Background: the rear end of a driverless vehicle rolls on two castors and carries the battery above them. This part lies between. Positions: x from the centreline, to the right seen from behind; y from the vehicle's centre toward the rear.

- A cross wall at y 140 and a bent skirt enclose it, all welded. The skirt's inside runs at x ±385 to y 321, then slants to x ±350 at y 412.
- Castors below: M8 bolts at x ±230 and ±310, y 265 and 325. Each pushes up with up to 2 kN.
- Posts of 25 mm stand on top at x ±345, y 267, and tie it to the plate above.
- Battery, 13.5 kg: strap screws M5 at (±178, 265), stop screws M5 at (±80, 154.5) and (±80, 375.5).
- Charging diode: M4 at (236, 195) and (274, 195).
- Two charging leads rise at x 205, y 205 and 222.
- 100 a year.

Everything here meets one flat plane, so the shelf is a flat sheet: 5 mm S235, laser cut, welded in and powder coated with the chassis. It needs no folded edges, because wall and skirt hold it all round.

The castor force has a short way out. A castor's centre is 80 mm from the post that ties the shelf to the plate above, and 115 mm from the skirt. The stress between them still needs a proof load.

The thickness also serves the fixings. M5 and M4 threads are cut straight into the sheet, with 5 mm of engagement, so battery and diode can be unscrewed from above without reaching for nuts. The castors get 9 mm clearance holes for bolts with nuts.

One window of 30 × 50 mm, with 5 mm corner radii, lets the charging leads through. The two rear corners on each side are rounded to 6 mm to sit inside the skirt's bends.

The model, in FreeCAD:

```python
"""Rear shelf, with its underside at z = 0. Here y runs toward the front, so the shelf lies at negative y."""

import math
import FreeCAD as App
import Part
from FreeCAD import Vector

HALF_W, HALF_L, NOSE_X, CORNER_Y = 388, 415, 352, 322  # outline of the skirt; the rear repeats the front
SHELF_T = 5
SKIRT_T = 3
BULKHEAD_Y = 140
CASTOR = (270, 295)
CASTOR_HOLES = (80, 60)
BATTERY, BATTERY_Y, STRAP, BATTERY_STOP = (320, 200, 160), 265, (30, 178), (200, 20, 5)
FUSE_BOX = (26, 70, 30)
DIODE_AT = (-255, 195)
CLEARANCE = {2.5: 2.9, 3: 3.4, 4: 4.5, 5: 5.5, 6: 6.6, 8: 9, 10: 11}


def tan(angle):
    return math.tan(math.radians(angle))


def both_sides(*corners):
    """Corners of the right side, followed by their mirror images."""
    return *corners, *[(-x, y) for x, y in corners[::-1]]


def upright_edges(shape):
    return [e for e in shape.Edges if e.BoundBox.ZLength > SHELF_T / 2]


def corners_of(x, y):
    return [(x, y), (-x, y), (-x, -y), (x, -y)]


def nose(inset):
    """The right rear corner of the outline, inset all round: the end of the rear face, then the start of the side."""
    corner = math.degrees(math.atan2(HALF_W - NOSE_X, HALF_L - CORNER_Y))
    return (NOSE_X - inset * tan((90 - corner) / 2), inset - HALF_L), (HALF_W - inset, inset * tan(corner / 2) - CORNER_Y)


def box_screws(box, x=0, y=0):
    """The two ears of a bought unit."""
    return [(x + s * (box[0] / 2 + 6), y) for s in (1, -1)]


CASTOR_SCREWS = [(s * CASTOR[0] + x, CASTOR[1] + y) for s in (1, -1) for x, y in corners_of(CASTOR_HOLES[0] / 2, CASTOR_HOLES[1] / 2)]
BATTERY_STOPS, STOP_SCREWS = [BATTERY_Y + s * (BATTERY[1] + BATTERY_STOP[1] + 1) / 2 for s in (1, -1)], (-80, 80)


def shelf(windows, *holes):
    """Carries two castors."""
    points = [Vector(x, y, 0) for x, y in both_sides(*nose(SKIRT_T), (HALF_W - SKIRT_T, -BULKHEAD_Y))]
    plate = Part.Face(Part.makePolygon(points + points[:1])).extrude(Vector(0, 0, SHELF_T))
    # the two corners at the bulkhead stay sharp
    plate = plate.makeFillet(6, [e for e in upright_edges(plate) if e.CenterOfMass.y < -BULKHEAD_Y - 1])
    tools = []
    for (x, y), (width, length) in windows:
        window = Part.makeBox(width, length, SHELF_T + 2, Vector(x - width / 2, y - length / 2, -1))
        tools.append(window.makeFillet(5, upright_edges(window)))
    for d, places in [(CLEARANCE[8], [(x, -y) for x, y in CASTOR_SCREWS]), *holes]:
        tools += [Part.makeCylinder(d / 2, SHELF_T + 2, Vector(x, y, -1)) for x, y in places]
    return plate.cut(tools)


battery = [(s * STRAP[1], -BATTERY_Y) for s in (1, -1)] + [(x, -y) for x in STOP_SCREWS for y in BATTERY_STOPS]

result = shelf([((205, -215), (30, 50))], (5, battery), (4, box_screws(FUSE_BOX, -DIODE_AT[0], -DIODE_AT[1])))
Part.show(result)
```
